Please design the shaft that takes the swing of a lathe's long speed lever to a crank deep inside the gearbox.

All depths run inward from the rear face of the lever's hub.

- Hub: bore 20 mm, reaching 24 mm outward from that face. The lever's M10 stem crosses the axis 13 mm out and has to screw into the shaft.
- Tube: the shaft turns in its 20 mm bore from 1 to 301 mm deep. The tube belongs to a second lever and moves separately.
- Crank: bore 20, from 337 to 351 mm deep. A 6 mm pin crosses it at 344. Seen by the operator, the pin lies 89.1 degrees anticlockwise from the lever.

An operator may pull 200 N at the lever's end, 745 mm from the axis. Oil splashes over the inner end and must not creep out through the tube. Yearly need: 120.

The long lever decides the material. It can put 200 N x 0.745 m = 149 N m into a 20 mm shaft. The weakest plain section is the seal's groove, 16.7 mm across, where the shear stress is 16 x 149,000/(π x 16.7³) = 163 MPa. That leaves plain carbon steel little margin, so I use 42CrMo4.

The shaft is one diameter, 19.95, which turns freely in the tube and enters hub and crank. It is 374 long: 351 inward, flush with the crank, and 23 outward, 1 short of the hub's floor.

The groove lies 8 mm inside the hub's face, within the tube. It leaves 1.65 mm for an O-ring of 2 mm cord, and so keeps the oil in.

Two holes cross the shaft: M10 for the lever's stem and 6 mm for the crank's pin. Their angle sets lever against crank, so after turning both are drilled in one jig.

The model, in build123d:

```python
"""Speed lever shaft."""

from math import asin, copysign, cos, degrees, dist, radians, sin
from typing import NamedTuple
from build123d import *

RUN = 0.05
E_CLIP = (12, 23, 1.3)  # DIN 6799: groove, outside, thickness
ADD = Mode.ADD
CUT = Mode.SUBTRACT


def polar(radius, angle, centre=(0, 0)):
    return centre[0] + radius * cos(radians(angle)), centre[1] + radius * sin(radians(angle))


def outline(points):
    if sum(a[0] * b[1] - a[1] * b[0] for a, b in zip(points, [*points[1:], points[0]])) < 0:
        points = points[::-1]
    with BuildSketch(mode=Mode.PRIVATE) as sketch:
        Polygon(*[p[:2] for p in points], align=None)
        for radius in sorted({p[2] for p in points if len(p) > 2 and p[2]}):
            fillet([v for v in sketch.vertices() if any(p[2:] == (radius,) and dist(p[:2], (v.X, v.Y)) < 1e-4 for p in points)], radius)
    return sketch.sketch


def turned(profile, mode=ADD, at=Location()):
    """A profile of (radius, z), revolved about Z."""
    revolve(at * (Plane.XZ * outline(profile)), Axis.Z.located(at), mode=mode)


def stepped(start, *steps, bore=0, edge=0.5, mode=ADD, at=Location()):
    """A round piece along Z; each step is (diameter, z of its end), and both ends are chamfered."""
    points, z = [], start
    for d, end in steps:
        points += [(d / 2, z), (d / 2, end)]
        z = end
    if edge:
        first, last = points[0][0], points[-1][0]
        points = [(first - edge, start), (first, start + edge), *points[1:-1], (last, z - edge), (last - edge, z)]
    turned([(bore / 2, start), *points, (bore / 2, z)], mode, at)


def radial(angle, z=0, aside=0):
    """A place whose Z points outward from the Z axis."""
    return Rot(0, 0, angle) * Pos(0, aside, z) * Rot(0, 90, 0)


def cross_hole(d, r0, r1, z, angle=0, aside=0):
    stepped(r0, (d, r1), edge=0, mode=CUT, at=radial(angle, z, aside))


def ring_groove(d, z):
    """For an O-ring with a cord of 2, squeezed by a sixth."""
    stepped(z - 1.35, (d + 2, z + 1.35), bore=d - 3.3, edge=0, mode=CUT)


SPEED_FACE = 22
SPEED_GAP = 23
SPEED_THROW = 46
MOTOR_AXIS = (30, 190)
FINE_X = 345


class Shifter(NamedTuple):
    """A lever, its crank, and the fork that slides a gear cluster; x sizes hold in the middle of the travel."""

    lever: tuple  # x, z
    face: float  # y of the boss under the hub
    handle: float  # angle of the handle
    crank: float  # radius; negative if it hangs down
    throw: float
    chosen: int  # -1, 0 or 1
    rail: tuple
    shaft: tuple
    jaw_x: float
    groove: tuple  # width, neck and jaw diameter
    sleeve: tuple
    knee: tuple = ()
    bar: int = 16  # the rail's diameter
    horn: int = 0  # length of the horn that baulks the next fork
    arm: int = 24  # width of the fork's arm

    @property
    def swing(self):
        return degrees(asin(self.throw / self.crank))

    @property
    def crank_angle(self):
        return copysign(90, self.crank) - self.chosen * self.swing

    @property
    def crank_y(self):
        return self.rail[0] - 25

    @property
    def pin(self):
        return polar(abs(self.crank), self.crank_angle, self.lever)

    @property
    def x(self):
        return self.jaw_x + self.chosen * self.throw

    @property
    def clips(self):
        return self.jaw_x - self.throw + self.sleeve[0] - E_CLIP[2], self.jaw_x + self.throw + self.sleeve[1]

    @property
    def pins(self):
        return self.jaw_x - self.throw + self.sleeve[0] - 3, self.jaw_x + self.throw + self.sleeve[1] + 3


FINE = Shifter((385, 140), -496, 126, 80, SPEED_THROW, -1, (-120, 260), MOTOR_AXIS, FINE_X + (SPEED_FACE + SPEED_GAP) / 2, (SPEED_GAP, 58, 90), (-40, 36), bar=25, arm=44)
LEVER_RING = -8


def lever_shaft(inward, pin_angle, beyond=0):
    """z = 0 lies under the hub; the handle's stem screws through the shaft, and a cross pin holds the crank."""
    stepped(-inward - beyond, (20 - RUN, 23))
    cross_hole(10, -10, 10, 13)
    cross_hole(6, -10, 10, 7 - inward, pin_angle)


def shifter_shaft(s):
    lever_shaft(s.crank_y - s.face, s.crank_angle + 90 - s.handle)
    ring_groove(20, LEVER_RING)


with BuildPart() as p:
    shifter_shaft(FINE)

result = p.part
```
